A foot pump's pressure gauge rides on its moving air manifold. This part houses the gauge and ties it there. Datum: the dial's axis, with x toward the manifold and heights from the piston rods' axes, in mm.

- Manifold's neck: 31 wide, x = 36 to 59, on a deck at height 12.5 that runs out past its sides. Its flat top, at height 20, is a 2 mm rim round a hollow with two screw bosses. It takes two 2.9 tapping screws at x = 47, y = ±11.5.
- Air port: a tube up to 13.8 across at height 12.5, which ends at x = 24.
- Gauge works: flat base at height 8, with M3 threads at y = ±9.
- Dial: 65.6 across, underside at height 28, carried by the works. A 30 N thumb push on the lens comes down on its rim and must not reach the works.
- Bezel: 70.2 bore with a 71.3 groove at height 27.2 to 27.5, to go on by hand.
- Knocks, damp, -10 to +50 °C.
- 50,000 a year.

One moulding in PA6-GF30 joins bowl and neck, stiff enough to carry the gauge out beyond its two screws.

The bowl's floor is 2 mm thick, from height 6 to 8, with two 3.4 mm holes for the works' screws. From there the wall opens from 22 to 35 mm radius, since only the dial needs the full width. Right under the dial's rim, at height 28, a ledge carries it from the start, so a push on the lens goes into the wall. A gap of only 0.3 mm there would be too much: the dial is 0.61 mm aluminium, and bending its rim so far takes at least 8 N, which the works would bear.

The neck is a channel 31.6 mm wide inside, which straddles the manifold's neck and rests on its flat top. Two bosses there are 4.5 mm thick. Counterbores 3.1 mm deep sink the screw heads and leave 1.4 mm under them. An opening of 18 x 14.4 mm lets the air port into the bowl.

For the bezel, a bead 0.5 mm high runs round 280° of the rim and stops over the neck. Its sloped upper side lets the bezel ride over it.

CAD program (OpenSCAD, mm):

```openscad
// Gauge case.

$fn = 96;
TURNED_FN = 180;
eps = 0.01;

DRAFT = 1;
WALL = 2.5;
DECK = 12.5;
NECK_W = 31;
NECK_AT = 8.5;
NECK_SEAM = 20;
NECK_TOP = 24.5;
NECK_SCREWS = [for (y = [-11.5, 11.5]) [y, 19]];
NECK_SINK = 3.1;
GAUGE_AT = 66;
BOWL_R = 22;
BOWL_AT = 6;
CASE_R = 35;
CASE_TOP = 29;
CASE_WALL = 2;
SNAP_AT = 27;  // the bead that holds the bezel, and its gap over the neck
SNAP_GAP = 80;
DIAL_AT = 28;
CASE_SCREWS = [for (s = NECK_SCREWS) [GAUGE_AT - s[1], s[0]]];
WORKS_SCREW = 9;

end = GAUGE_AT - NECK_AT;
lid = NECK_TOP - CASE_WALL;
skirt = DECK + 0.3;
inside = NECK_W + 0.6;

// How far a drafted wall leans in over a height.
function lean(height) = height * tan(DRAFT);

// The corners (r, z) with the second one, the bottom edge, rounded.
function rounded(corners, radius, steps = 16) =
    let (
        edge = corners[1],
        rise = corners[2] - edge,
        slope = atan2(rise[1], rise[0]),
        centre = edge + radius * [-tan(slope / 2), 1]
    )
    [
        corners[0],
        for (i = [0 : steps])
            let (a = slope * i / steps)
            centre + radius * [sin(a), -cos(a)],
        for (i = [2 : len(corners) - 1]) corners[i]
    ];

// A solid of revolution about z through corners (r, z), with its bottom edge rounded.
module turned(corners, radius) {
    rotate_extrude($fn = TURNED_FN)
        polygon(rounded(corners, radius));
}

// A drafted block with rounded corners, narrowing upwards.
module oblong(length, width, radius, height) {
    hull()
        for (x = [-1, 1], y = [-1, 1])
            translate([x * (length / 2 - radius), y * (width / 2 - radius), 0])
                cylinder(h = height, r1 = radius, r2 = radius - lean(height));
}

// A drafted block with sharp corners, narrowing upwards.
module drafted_block(length, width, height) {
    linear_extrude(
        height = height,
        scale = [1 - 2 * lean(height) / length, 1 - 2 * lean(height) / width]
    )
        square([length, width], center = true);
}

module case_room() {
    r = CASE_R - CASE_WALL;
    floor_at = BOWL_AT + CASE_WALL;
    ledge = DIAL_AT;  // the ledge carries the dial's rim and takes a push on the lens
    turned([
        [0, floor_at],
        [BOWL_R - 1, floor_at],
        [r - 1.3, NECK_TOP - 1],
        [r - 1.2, ledge],
        [r - 0.02, ledge],
        [r, CASE_TOP + eps],
        [0, CASE_TOP + eps]
    ], 1);
}

// neck: a channel that straddles the manifold's
module neck() {
    difference() {
        union() {
            difference() {
                translate([end / 2, 0, NECK_TOP])
                    mirror([0, 0, 1])
                        oblong(end, inside + 2 * WALL, 1, NECK_TOP - skirt);
                for (cut = [[end - CASE_WALL, lid], [end + 1, NECK_SEAM]])
                    translate([cut[0] / 2, 0, skirt - eps])
                        drafted_block(cut[0], inside, cut[1] - skirt + eps);
            }
            for (p = CASE_SCREWS)
                translate([p[0], p[1], NECK_SEAM])
                    cylinder(h = lid - NECK_SEAM + eps, r = 4.8);
        }
        for (p = CASE_SCREWS)
            translate([p[0], p[1], 0]) {
                translate([0, 0, NECK_SEAM - 1])
                    cylinder(h = NECK_TOP - NECK_SEAM + 2, r = 1.6);
                translate([0, 0, NECK_TOP - NECK_SINK])
                    cylinder(h = NECK_SINK + eps, r = 3);
            }
    }
}

module bowl() {
    turned([
        [0, BOWL_AT],
        [BOWL_R, BOWL_AT],
        [CASE_R, NECK_TOP],
        [CASE_R, SNAP_AT],
        [CASE_R - 0.15, CASE_TOP],
        [0, CASE_TOP]
    ], 3);
}

module bead() {
    rotate([0, 0, SNAP_GAP / 2])
        rotate_extrude(angle = 360 - SNAP_GAP, $fn = TURNED_FN)
            polygon([
                [CASE_R - 0.2, SNAP_AT - 0.7],
                [CASE_R + 0.5, SNAP_AT],
                [CASE_R + 0.5, SNAP_AT + 0.3],
                [CASE_R - 0.2, CASE_TOP]
            ]);
}

// for the manifold's port
module window() {
    translate([BOWL_R + 7, 0, BOWL_AT - eps])
        oblong(18, 14.4, 1, NECK_SEAM - BOWL_AT + eps);
}

difference() {
    union() {
        neck();
        bowl();
        bead();
    }
    case_room();
    window();
    for (y = [-WORKS_SCREW, WORKS_SCREW])
        translate([0, y, BOWL_AT - 1])
            cylinder(h = CASE_WALL + 2, r = 1.7);
}
```
